While a sledge drives a rope cutter's blade, this cover lies over the rope and stops flying wire for at least 40 mm to each side of the cut; it swings forward by hand, past upright, to let rope in. From the plunger axis at the top of the flat bed, which is 107 mm across, with the rope along X and the front toward −Y: the hinge axis is at Y −39.5, height 3, with a 2.7 mm pin and fixed knuckles of 3 mm radius from X 8.4 to 24.4 on both sides; the blade is 4.5 mm thick and spans Y ±24; die tips stand 2 mm high over X ±14, from 20.75 to 31 mm in front of and behind the axis; the plunger comes down to height 2. Outdoor use; 1,500 a year.

Only 2 mm is free under the plunger, so the guard is 1.5 mm S355MC sheet and keeps 0.5 mm clear. It is laser cut, its knuckles are curled, and it is zinc plated.

The outline is a D of 106 mm diameter, which covers 53 mm to each side of the cut and stays on the bed. Its straight rear edge at Y 13 stops short of the rear die tips, which leaves a strip at the back of a thick rope open from above.

A T-shaped slot makes room for the rest. The 31 mm wide part passes the front die tips with 1.5 mm a side. The 7 mm part passes the blade and is open to the rear, so the guard can swing up past it.

Three knuckles alternate with the two fixed ones, with 0.4 mm between them. Reliefs 3.1 mm deep clear the fixed knuckles. The curls have a 1.5 mm inside radius, one thickness, for 0.3 mm of play on the pin.

CAD program (OpenSCAD, mm):

```openscad
// Guard.

$fn = 96;

SHEET_T = 1.5;
GUARD_D = 106;
GUARD_BACK = 13;
GUARD_CORNER = 8;
CORNER_R = 1;
GUARD_SLOT = 7;
WINDOW_W = 31;
WINDOW_Y = [-33, -17.5];
WINDOW_R = 4;
HINGE_Y = -39.5;
KNUCKLE = 16.4;
KNUCKLE_GAP = 0.4;
RELIEF = 3.1;
RELIEF_R = 0.8;
CURL_R = SHEET_T;
CURL = 290;
HINGE_L = 2 * sqrt(pow(GUARD_D / 2, 2) - pow(HINGE_Y, 2)); // the end knuckles are cut square
MIDDLE_END = (KNUCKLE - KNUCKLE_GAP) / 2;
OUTER_START = (3 * KNUCKLE + KNUCKLE_GAP) / 2;
GUARD_KNUCKLES = [
    [-HINGE_L / 2, -OUTER_START],
    [-MIDDLE_END, MIDDLE_END],
    [OUTER_START, HINGE_L / 2]
];
LEAF_KNUCKLES = [
    for (i = [0 : len(GUARD_KNUCKLES) - 2])
        [GUARD_KNUCKLES[i][1] + KNUCKLE_GAP, GUARD_KNUCKLES[i + 1][0] - KNUCKLE_GAP]
];
CURL_STEPS = 80;
eps = 0.01;

// Rounds the outer corners of a 2D shape.
module rounded(r) {
    offset(r = r) offset(delta = -r) children();
}

// The disc of the guard, cut straight at the back.
module guard_disc() {
    rounded(GUARD_CORNER)
        intersection() {
            circle(d = GUARD_D, $fn = 360);
            translate([-GUARD_D, GUARD_BACK - 2 * GUARD_D])
                square(2 * GUARD_D);
        }
}

// T-slot: the wide part passes the die tips, the narrow part the blade
module t_slot() {
    translate([-WINDOW_W / 2, WINDOW_Y[0]])
        rounded(WINDOW_R)
            square([WINDOW_W, WINDOW_Y[1] - WINDOW_Y[0]]);
    translate([-GUARD_SLOT / 2, WINDOW_Y[0]])
        square([GUARD_SLOT, GUARD_D]);
}

// The flat of the guard, up to where its knuckles begin.
module guard_plate() {
    linear_extrude(SHEET_T)
        difference() {
            rounded(CORNER_R)
                difference() {
                    guard_disc();
                    t_slot();
                }
            // straight front edge along the hinge
            translate([-GUARD_D / 2, HINGE_Y - GUARD_D])
                square(GUARD_D);
            // reliefs
            for (span = LEAF_KNUCKLES)
                translate([(span[0] + span[1]) / 2, HINGE_Y])
                    rounded(RELIEF_R)
                        square([KNUCKLE + KNUCKLE_GAP, 2 * RELIEF], center = true);
        }
}

function curl_arc(r) = [
    for (i = [0 : CURL_STEPS])
        let (a = CURL * i / CURL_STEPS)
            [-r * sin(a), SHEET_T + CURL_R - r * cos(a)]
];

// Sheet curled up from the front edge, with a short root inside the plate.
module knuckle(start, end) {
    inner = curl_arc(CURL_R);
    translate([start, HINGE_Y, 0])
        rotate([90, 0, 90])
            linear_extrude(end - start)
                polygon(concat(
                    [[eps, 0]],
                    curl_arc(SHEET_T + CURL_R),
                    [for (i = [CURL_STEPS : -1 : 0]) inner[i]],
                    [[eps, SHEET_T]]
                ));
}

union() {
    guard_plate();
    for (span = GUARD_KNUCKLES)
        knuckle(span[0], span[1]);
}
```
